Job: to keep a coil's wire off the front end of a steel stator tooth, and to hold the turns in place while they are wound.

Sizes are from the motor's axis, along the tooth:
- Tooth 3 mm wide, from the back of its shoe at 12.5 mm to the slot's floor at 16.5 mm.
- Shoe reaching in to the bore at radius 11.8 mm, with 1.6 mm between neighbouring shoes. There are twelve teeth, 30° apart.
- Housing bore round the coil ends: radius 17.8 mm. Free height in front of the stack: 4.7 mm.
- Wire 0.335 mm, wound under tension. The winding stands 3.2 mm above the stack beside the shoe, 3.8 mm outside.
- Film 0.125 mm thick insulates the tooth's sides. It is fitted after the cap, runs 1.5 mm past the stack and laps over the cap's edges.
- 200 V in service, 1500 V test for a minute, 120 °C.
- It must stay put on the tooth before the first turn.
- The mould opens straight, without slides. Yearly need: 360,000.

Hot copper and thin walls point to PPS with 40% glass, injection moulded. The flat face that lies on the steel is the parting face, and the cheeks have 0.6° of draft away from it, so no slide is needed.

The wire crosses a bridge as wide as the tooth and 1.5 mm high. That height gives room for 0.8 mm radii on its upper edges, which spare the enamel where the wire turns the corner.

A cheek at each end keeps the turns from sliding off. The inner one is 3.4 mm tall, 0.2 mm above the turns beside the shoe. At that height the outer one would end 0.4 mm below the outermost turns. That is a whole layer of wire, which could slide off over it. So the outer cheek is 4 mm tall, 0.2 mm above those turns; that still leaves 0.7 mm of the free height. It ends at radius 17.6 mm, clear of the housing.

Two lugs, 1.2 mm deep and about 0.7 mm thick, reach down on either side of the shoe and locate the cap. They use the gap between shoes and leave 0.1 mm to the next tooth's cap. The coil then ties the cap down. Before the first turn the lugs alone wouldn't hold it: they clear the shoe by 0.025 mm a side, so the cap could lift off or slide toward the bore. So a drop of instant adhesive under the bridge bonds it to the steel until the tooth is wound. The drop must be too small to creep out onto the tooth's sides, where the film lies, and must set before the film is fitted. Heat may weaken it later, since the coil holds the cap by then.

The part in CadQuery (millimetres):

```python
"""End insulator. A drop of instant adhesive under its bridge holds it on the tooth until the coil does."""

from math import asin, cos, radians, sin, sqrt, tan
import cadquery as cq

DRAFT = 0.6  # degrees; only the default of slope(), not used in this part
GLUE_GAP = 0.05
STATOR_BORE = 23.6
TEETH = 12
TOOTH_W = 3
SHOE_BACK = 12.5
SLOT_FLOOR = 16.5
SLOT_MOUTH = 1.6
TOOTH_GAP = 0.1
INSULATOR_T = 1.5
CROWN_R = 0.8
INSULATOR_R = 17.6
CHEEK_W = 6.8
CHEEK_H = 3.4
OUTER_CHEEK_H = 4  # the winding stands 3.8 above the stack there
LUG_H = 1.2
MOULD_DRAFT = 0.6
HALF_PITCH = 180 / TEETH


def slope(length, angle=DRAFT):
    return length * tan(radians(angle))


def flank(u, gap):
    """Half the width of one tooth's sector at the distance u from the axis, with this gap left to its neighbour."""
    return slope(u, HALF_PITCH) - gap / 2 / cos(radians(HALF_PITCH))


def sector(inside, outside, gap):
    """Corners of the first tooth's sector, between two distances from the axis."""
    return [(u, way * flank(u, gap)) for u, way in ((inside, -1), (outside, -1), (outside, 1), (inside, 1))]


def inner_cheek(bore):
    """Outline of the cheek over the shoe, hollowed by the bore."""
    angle = radians(HALF_PITCH) - asin(TOOTH_GAP / 2 / bore)
    x, y = bore * cos(angle), bore * sin(angle)
    half_width = flank(SHOE_BACK, TOOTH_GAP)
    return (
        cq.Workplane("XY")
        .moveTo(x, -y)
        .lineTo(SHOE_BACK, -half_width)
        .lineTo(SHOE_BACK, half_width)
        .lineTo(x, y)
        .threePointArc((bore, 0), (x, -y))
        .close()
    )


def insulator(outside, outer_height):
    """The cap on one end of a tooth: a rounded bridge for the wire between two cheeks, and two lugs that straddle the shoe."""
    bore = STATOR_BORE / 2 + GLUE_GAP
    bridge = (
        cq.Workplane("YZ")
        .workplane(offset=SHOE_BACK - GLUE_GAP)
        .center(0, INSULATOR_T / 2)
        .rect(TOOTH_W, INSULATOR_T)
        .extrude(SLOT_FLOOR - SHOE_BACK + 2 * GLUE_GAP)
        .faces(">Z")
        .edges("|X")
        .fillet(CROWN_R)
    )
    cheek = inner_cheek(bore).extrude(CHEEK_H, taper=MOULD_DRAFT)
    shoe = (
        cq.Workplane("XY")
        .polyline(sector(bore - 2, SLOT_FLOOR, SLOT_MOUTH - GLUE_GAP))
        .close()
        .extrude(-LUG_H)
    )
    lugs = inner_cheek(bore).extrude(-LUG_H).cut(shoe)
    corner = sqrt(outside**2 - (CHEEK_W / 2) ** 2)
    outer_cheek = (
        cq.Workplane("XY")
        .moveTo(SLOT_FLOOR, -CHEEK_W / 2)
        .lineTo(corner, -CHEEK_W / 2)
        .threePointArc((outside, 0), (corner, CHEEK_W / 2))
        .lineTo(SLOT_FLOOR, CHEEK_W / 2)
        .close()
        .extrude(outer_height, taper=MOULD_DRAFT)
    )
    return bridge.union(cheek).union(lugs).union(outer_cheek)


result = insulator(INSULATOR_R, OUTER_CHEEK_H)
```
